Please design the outline frame of a folding laundry hamper's rear wall. Grid wires will be welded across it.

Datum: the plane through the two upright corner hinge lines, which are 400 mm apart. The hinge sleeves, 6.7 mm outside, are welded to the front of your uprights with 0.2 mm of setdown. The top rails of the sides are 549.8 mm above the floor's pivot, and the rims must be flush.

The floor pivots 15.15 mm behind the datum, on leaves welded under your bottom rail 10 mm further back and 0.2 mm lower. Raised, it is 389 mm wide and its grid needs room from 2 mm ahead of its pivot to 6 mm behind it. The folded sides fill the first 4.5 mm behind the datum.

A caster stem stands 6.3 mm outside each upright's centre, and its wheel trails up to 11 mm further out. Each carries 35 N, or 70 N on uneven ground. Damp rooms; 50,000 a year.

The hinges want the uprights about 5 mm behind the datum, while the floor wants the bottom rail 25 mm behind it. One closed loop does both: each rail runs 400 mm across the back, and its ends turn forward by 20 mm to meet the uprights. The raised floor then stands in the pocket, between uprights that are 396 mm apart inside.

I use 4 mm low-carbon wire, C10C, which bends and welds well. With a caster trailing outward, 35 N x 17.3 mm / 6.28 mm3 gives 96 MPa in the upright, and 70 N gives 193, below a yield of about 280.

The frame is bent from the coil at one centre-line radius, 6 mm, so the inside radius equals the wire. The 20 mm return keeps 8 mm straight between its two bends, which is two wire diameters for the bender to grip. The loop is closed by a butt weld in an upright, away from the bends. Powder coat follows welding.

The model, in FreeCAD:

```python
"""Rear frame. Closed by a butt weld. Its edges turn forward and make a pocket for the raised floor.

The origin is the middle of the bottom rail, on the wire's centre line, 25.15 mm behind the plane of the
corner hinge lines. +y points backward and +z up.
"""

import FreeCAD as App
import Part
from FreeCAD import Vector

FRAME_D = 4
BEND = 1.5  # centre-line radius, in wire diameters
WIDTH = 400
HEIGHT = 550
RETURN = 20


def bent_path(points, radius):
    points = [Vector(*p) for p in points]
    edges = []
    start = points[0]
    for before, corner, after in zip(points, points[1:], points[2:]):
        bend_start = corner + (before - corner).normalize() * radius
        bend_end = corner + (after - corner).normalize() * radius
        centre = bend_start + bend_end - corner  # all bends are right angles
        bend_middle = centre + (corner - centre).normalize() * radius
        edges.append(Part.LineSegment(start, bend_start).toShape())
        edges.append(Part.Arc(bend_start, bend_middle, bend_end).toShape())
        start = bend_end
    edges.append(Part.LineSegment(start, points[-1]).toShape())
    return Part.Wire(edges)


# Right half, from the middle of the bottom to the middle of the top
corners = [(WIDTH / 2, y, z) for y, z in [(0, 0), (-RETURN, 0), (-RETURN, HEIGHT), (0, HEIGHT)]]
d = FRAME_D
path = bent_path([(0, 0, 0)] + corners + [(0, 0, HEIGHT)], BEND * d)

profile = Part.Wire(Part.Circle(Vector(0, 0, 0), Vector(1, 0, 0), d / 2).toShape())
half = path.makePipeShell([profile], True, False)

result = half.fuse(half.mirror(Vector(0, 0, 0), Vector(1, 0, 0))).removeSplitter()
Part.show(result)
```
